- Locks a tap-off box to its busbar trunking: a quarter turn by hand puts a catch behind the bottom rail or frees it.
- Datum: inner face of the box's rear wall, on the turning axis; forward is toward the door.
- Rail: lower edge 11 mm above the axis, front face 5.5 mm and rear face 35.5 mm behind the datum, corners R4. Locked, the catch laps it by at least 15 mm; freed, it clears the rail.
- Two bronze bushes, bore 10.08 mm, at 11 to 18 and 140 to 147 mm forward. A rubber grommet seals the wall.
- Hand lever at 147.3 to 159.3 mm, with a 4 mm cross hole at mid-thickness, parallel to the locked catch.
- A thrust washer, rear face at 138 mm, must stop forward movement.
- The washer, front bush and lever are threaded on from the front, after the shaft comes in from behind.
- Load: 300 N pulled by hand at the box's end, 702 mm from its hook. The catch is 405 mm from the hook: 300 x 702 / 405 = 520 N.
- 500 a year.

A single 10 mm bar of 304 stainless, bent once, is both shaft and catch. It needs no coating, which the bushes would wear off.

The bar has no shoulder, so it passes through the grommet and both bushes. Two 4 mm cross holes then take pins. One, at 136 mm, sits under the thrust washer; the other, at 153.3 mm, holds the lever.

The leg's centreline lies 43 mm behind the datum, which leaves 2.5 mm of play behind the rail. It reaches 36 mm from the axis and so laps the rail by 25 mm. Turned a quarter, it lies along the rail, 6 mm below it.

The bend has a 15 mm centreline radius, so the leg is straight where the rail's flat begins. Under load the leg tilts and bears there: 520 x 15 / 98 mm³ = 80 N/mm², well within what 304 stands.

The part in build123d (millimetres):

```python
"""Interlock shaft."""

from build123d import *

LOCK_D = 10
LEG_Z = -43
LEG_L = 36
LEG_R = 15
SHELF_Z = 146
LEVER_Z = SHELF_Z + 1.3
LEVER_T = 12
CROSS_PIN = 4
LOCK_PINS_Z = (SHELF_Z - 10, LEVER_Z + LEVER_T / 2)
LOCK_TOP = 162


def holes(d, places=((0, 0),), z=(-300, 300), plane=Plane.XY):
    with Locations(*[plane.location * Pos(x, y, sum(z) / 2) for x, y in places]):
        Cylinder(d / 2, abs(z[1] - z[0]), mode=Mode.SUBTRACT)


with BuildPart() as shaft:
    with BuildLine(Plane.YZ):
        FilletPolyline((0, LOCK_TOP), (0, LEG_Z), (LEG_L, LEG_Z), radius=LEG_R)
    with BuildSketch(Plane.XY.offset(LOCK_TOP)):
        Circle(LOCK_D / 2)
    sweep()
    holes(CROSS_PIN, [(0, LOCK_PINS_Z[0])], plane=Plane.YZ)
    holes(CROSS_PIN, [(0, LOCK_PINS_Z[1])], plane=Plane.XZ)

result = shaft.part
```
